Two rocker breakers must stand in front of a power strip's flat steel face, side by side, in an earthed enclosure; 20,000 are needed a year, for indoor use. Each breaker is 19 mm wide, 50.8 long and 42 deep behind its mounting face, with terminals 20 mm further back, a bezel of 18.8 × 31.4 × 2 mm in front and M3 threads 42.2 mm apart; the pair sits at a 19.05 mm pitch. Measured from the enclosure's centre on the strip's face, the strip has M3 threads at 14 mm either side and 58 mm above and below, and an opening 40 × 80 mm through which the terminals may reach 22 mm back; the strip is 55.6 mm wide. A finger presses a rocker with up to 30 N, and a self-clinching M4 stud, which takes a 4 mm hole, with a ring lug inside must bond the enclosure to earth.

The terminals set the height. At 45 mm the mounting face is 43.8 mm above the strip, so 42 mm of case and 20 of terminal end 18.2 mm behind its face.

A progressive die, which 20,000 a year pays for, pierces the box from 1.21 mm DC01 steel and forms its sides; ends and feet follow on a press brake. The stud is clinched into the bare steel, since a coated hole could spoil the earth bond; then comes powder coat, with the stud's thread masked. It is 49 × 100 mm. The end walls stand between the sides with 0.2 mm of gap, and the corners are relieved, so nothing is welded. Each end runs out in a foot with two countersinks; these are 0.9 mm deep, three quarters of the sheet, so the screws still bear on metal.

One window of 38.4 × 32 mm takes both bezels. The breakers sit 9 mm below the centre, which leaves space above them for the bonding stud's lug and nut, 32 mm above centre in the right side.

The model, in OpenSCAD:

```openscad
// Breaker box.

$fn = 96;
eps = 0.01;

T = 1.21; // 18 gauge sheet
BEND_R = 1.2;
BEND_OUT = T + BEND_R; // outside of a bend
RELIEF = T + BEND_R + 0.6; // a bend's relief, from the outer face
M4 = 4;
M3_CLEAR = 3.4;
SINK_D = 5.5; // for undercut flat head screws
SINK_HOLE = 3.7;
BOX_STUD_AT = [32, 30];
BOX_WIDTH = 49;
BOX_LENGTH = 100;
BOX_HIGH = 45;
BOX_FOOT = 16.5;
TOE_R = 1;
BOX_END = BOX_WIDTH - 2 * T - 0.4; // the end walls stand between the sides
BOX_SCREWS = [for (y = [-58, 58], x = [-14, 14]) [x, y]];
BREAKER_Y = -9;
POLE = 19.05;
BREAKER_SCREW = 21.1;
POLES = [POLE / 2, -POLE / 2]; // right breaker, left breaker
ROCKER_WINDOW = [38.4, 32];

BREAKER_SCREWS = [
    for (x = POLES, dy = [-BREAKER_SCREW, BREAKER_SCREW]) [x, BREAKER_Y + dy]
];

function arc(centre, r, from, to, steps = $fn / 4) = [
    for (i = [0 : steps])
        let (a = from + (to - from) * i / steps)
        centre + r * [cos(a), sin(a)]
];

// a closed outline from its right half
function both_halves(half) = concat(
    half,
    [for (i = [len(half) - 1 : -1 : 0]) [-half[i].x, half[i].y]]
);

// the top and the sides
module sides() {
    bend = [BOX_WIDTH / 2 - BEND_OUT, BOX_HIGH - BEND_OUT];
    half_sides = concat(
        arc(bend, BEND_R, 90, 0),
        [[BOX_WIDTH / 2 - T, 0], [BOX_WIDTH / 2, 0]],
        arc(bend, BEND_OUT, 0, 90)
    );
    difference() {
        rotate([90, 0, 0])
            linear_extrude(BOX_LENGTH, center = true)
                polygon(both_halves(half_sides));
        for (my = [0, 1])
            mirror([0, my, 0])
                translate([-BOX_WIDTH / 2 - eps, BOX_LENGTH / 2 - RELIEF, BOX_HIGH - BEND_OUT])
                    cube([BOX_WIDTH + 2 * eps, RELIEF + eps, BEND_OUT + eps]);
    }
}

// the top, the end walls and the feet
module hat() {
    top_bend = [BOX_LENGTH / 2 - BEND_OUT, BOX_HIGH - BEND_OUT];
    foot_bend = [BOX_LENGTH / 2 + BEND_R, BEND_OUT];
    half_hat = concat(
        arc(top_bend, BEND_R, 90, 0),
        arc(foot_bend, BEND_OUT, 180, 270),
        [[BOX_LENGTH / 2 + BOX_FOOT, 0], [BOX_LENGTH / 2 + BOX_FOOT, T]],
        arc(foot_bend, BEND_R, 270, 180),
        arc(top_bend, BEND_OUT, 0, 90)
    );
    rotate([90, 0, 90])
        linear_extrude(BOX_END, center = true)
            polygon(both_halves(half_hat));
}

module corner_reliefs() {
    for (mx = [0, 1], my = [0, 1])
        mirror([mx, 0, 0]) mirror([0, my, 0])
            translate([BOX_WIDTH / 2 - RELIEF, BOX_LENGTH / 2 - RELIEF, BOX_HIGH - BEND_OUT])
                cube([RELIEF + eps, RELIEF + eps, BEND_OUT + eps]);
}

module breaker_openings() {
    translate([0, 0, BOX_HIGH - BEND_OUT])
        linear_extrude(BEND_OUT + eps) {
            translate([0, BREAKER_Y])
                square(ROCKER_WINDOW, center = true);
            for (p = BREAKER_SCREWS)
                translate(p)
                    circle(d = M3_CLEAR);
        }
}

// what rounds the corners of the feet
module toes() {
    for (mx = [0, 1], my = [0, 1])
        mirror([mx, 0, 0]) mirror([0, my, 0])
            translate([BOX_END / 2 - TOE_R, BOX_LENGTH / 2 + BOX_FOOT - TOE_R, -eps])
                difference() {
                    cube([TOE_R + eps, TOE_R + eps, T + 2 * eps]);
                    translate([0, 0, -eps])
                        cylinder(r = TOE_R, h = T + 4 * eps);
                }
}

module sunk_hole() {
    sink = (SINK_D - SINK_HOLE) / 2; // 90 degree head
    translate([0, 0, -eps])
        cylinder(d = SINK_HOLE, h = T + 2 * eps);
    translate([0, 0, T - sink])
        cylinder(r1 = SINK_HOLE / 2, r2 = SINK_D / 2 + eps, h = sink + eps);
}

module box() {
    difference() {
        union() {
            sides();
            hat();
        }
        corner_reliefs();
        breaker_openings();
        toes();
        for (p = BOX_SCREWS)
            translate(p)
                sunk_hole();
        translate([BOX_WIDTH / 2 - T - eps, BOX_STUD_AT.x, BOX_STUD_AT.y])
            rotate([0, 90, 0])
                cylinder(d = M4, h = T + 2 * eps);
    }
}

box();
```
